Please close the upper end of a sawn aluminium guide rail that sits in front of a walker's thigh, so that its edges don't catch on clothing and grit stays out.

Take the rail's end face as z = 0, with z up. The rail is 8 by 14 outside with 0.8 mm corners. Its channel is 5.2 by 11.2, centred, and open toward the thigh through a 6.4 mm mouth. A screw head in the channel comes up to z = -1.5. On the side away from the thigh, the lever that carries the rail steps out toward the thigh at z = 2.0. The sliding cuff stops on the screw. At the very top of its travel, tilted all the way, its boss comes to rest on this piece's upper edge on the thigh side. At the hip motor's peak it can press there with about 150 N, away from the thigh and 17 degrees downward. Otherwise this piece bears only the odd knock. We use 6,000 a year.

With so little to carry, this is a small PC-ABS moulding, bonded on. The cuff's push aims at the rail's end inside the cap's outline, so it seats the cap and doesn't prise it off. The plug's back takes 150 x cos 17° = 143 N on about 1.2 by 10 mm, which is 12 MPa, and PC-ABS yields near 50. Once the cap's edge has given by 0.06 mm, the rail's own edge bears too.

A plate 1.5 mm thick covers the rail's end and stays half a millimetre below the lever's step. It measures 7.6 by 13.8, so it lies 0.1 to 0.2 mm inside the rail's outline and no edge stands proud if it sits slightly off. Its upper edge is rounded by 0.6 mm, as that is what cloth rubs on.

A plug, 5.1 by 11.1 at its root, locates the cap in the channel and gives the adhesive some wall to hold. It reaches down 1.2 mm, which leaves 0.3 above the screw head. The sides of plate and plug are drafted away from their common face, so the mould simply opens along z.

The model, in CadQuery:

```python
"""Rail cap. It shuts the top of the rail, on which it lies at z = 0."""

import math
import cadquery as cq

DRAFT = 1.5
RAIL_W = 14
RAIL_D = 8
RAIL_WALL = 1.4
RAIL_CAP_T, RAIL_PLUG = 1.5, 1.2


def lean(height, angle=DRAFT):
    return height * math.tan(math.radians(angle))


def pad(w, h, r, z0, z1, draft=DRAFT):
    """A rounded block, w by h at z0, drafted toward z1."""
    less = lean(abs(z1 - z0), draft)
    start = cq.Sketch().rect(w, h).vertices().fillet(r)
    end = (
        cq.Sketch()
        .rect(w - 2 * less, h - 2 * less)
        .vertices()
        .fillet(max(r - less, 0.3))
    )
    return (
        cq.Workplane("XY")
        .placeSketch(
            start.moved(cq.Location(cq.Vector(0, 0, z0))),
            end.moved(cq.Location(cq.Vector(0, 0, z1))),
        )
        .loft(ruled=True)
    )


CHANNEL = (RAIL_D - 2 * RAIL_WALL, RAIL_W - 2 * RAIL_WALL)

cap = (
    pad(RAIL_D - 0.4, RAIL_W - 0.2, 0.8, 0, RAIL_CAP_T, draft=3)
    .faces(">Z")
    .edges()
    .fillet(0.6)
    .union(pad(CHANNEL[0] - 0.1, CHANNEL[1] - 0.1, 0.5, 0, -RAIL_PLUG))
)

result = cap
```
